- Locates an indexing table on its bench, round two of its four M6 mounting screws, at opposite corners 218 mm apart.
- Datum: the joint between housing and bench.
- Above it, the aluminium housing has a 10 H7 seat, 4 mm deep, with a flat floor; the screw comes through that floor.
- Below it, the bench has a 10 H7 counterbore, 3 mm deep, round the M6 thread.
- The distance between the two counterbores may differ from that between the seats by 0.03 mm.
- The part must stay in the housing when the table is lifted off, and the table must drop on by hand.
- The clamped screws carry the working loads.
- Dry hall. 400 a year.

The two ends have opposite duties, so I give them different diameters. The upper 3.5 mm is Ø10.02 and presses into the housing's seat, down to its floor. The rest is Ø9.96 and slips into the bench with at least 0.04 mm of play. With that play at both rings, the two pitches may differ by 0.04 mm, which covers the 0.03 asked.

The length is 6 mm: 4 in the seat and 2 in the bench, which leaves 1 mm free under it. The step between the diameters lies 0.5 mm inside the seat, so the thick part never meets the bench. A 6.6 mm bore clears the M6 screw and leaves a wall of about 1.7 mm. Both ends have 0.25 mm chamfers to lead them in.

C45 bar, turned, then ground on the two diameters, as the fits are hundredths; blackened against rust.

The model, in build123d:

```python
"""Centring ring, with the housing's end up. z = 0 is its lower end, 2 mm below the joint between housing and bench."""

from build123d import *

M3, M4, M5, M6 = (3, 0.5), (4, 0.7), (5, 0.8), (6, 1)
CLEARANCE = {M3: 3.4, M4: 4.5, M5: 5.5, M6: 6.6}  # ISO 273 medium
SMALL_EDGE = 0.25
PRESS = 0.02
CENTRING_D = 10
CENTRING_H = 6
CENTRING_GRIP_L, CENTRING_PLAY = 3.5, 0.04  # the free end takes up the error in the pitch of the bench's holes
ON_BASE = (Align.CENTER, Align.CENTER, Align.MIN)
HANGING = (Align.CENTER, Align.CENTER, Align.MAX)


def rims(shape, diameter, z):
    """The circular edges of that diameter at that height."""
    return [e for e in shape.edges().filter_by(GeomType.CIRCLE) if abs(2 * e.radius - diameter) < 1e-4 and abs(e.arc_center.Z - z) < 1e-4]


# Its thick end is pressed to the floor of its seat; the thin one slips into the bench's 10 H7 counterbore
free_d, grip_d = CENTRING_D - CENTRING_PLAY, CENTRING_D + PRESS
with BuildPart() as ring:
    Cylinder(free_d / 2, CENTRING_H, align=ON_BASE)
    with Locations((0, 0, CENTRING_H)):
        Cylinder(grip_d / 2, CENTRING_GRIP_L, align=HANGING)
    chamfer(rims(ring, free_d, 0) + rims(ring, grip_d, CENTRING_H), SMALL_EDGE)
    Hole(CLEARANCE[M6] / 2)

result = ring.part
```
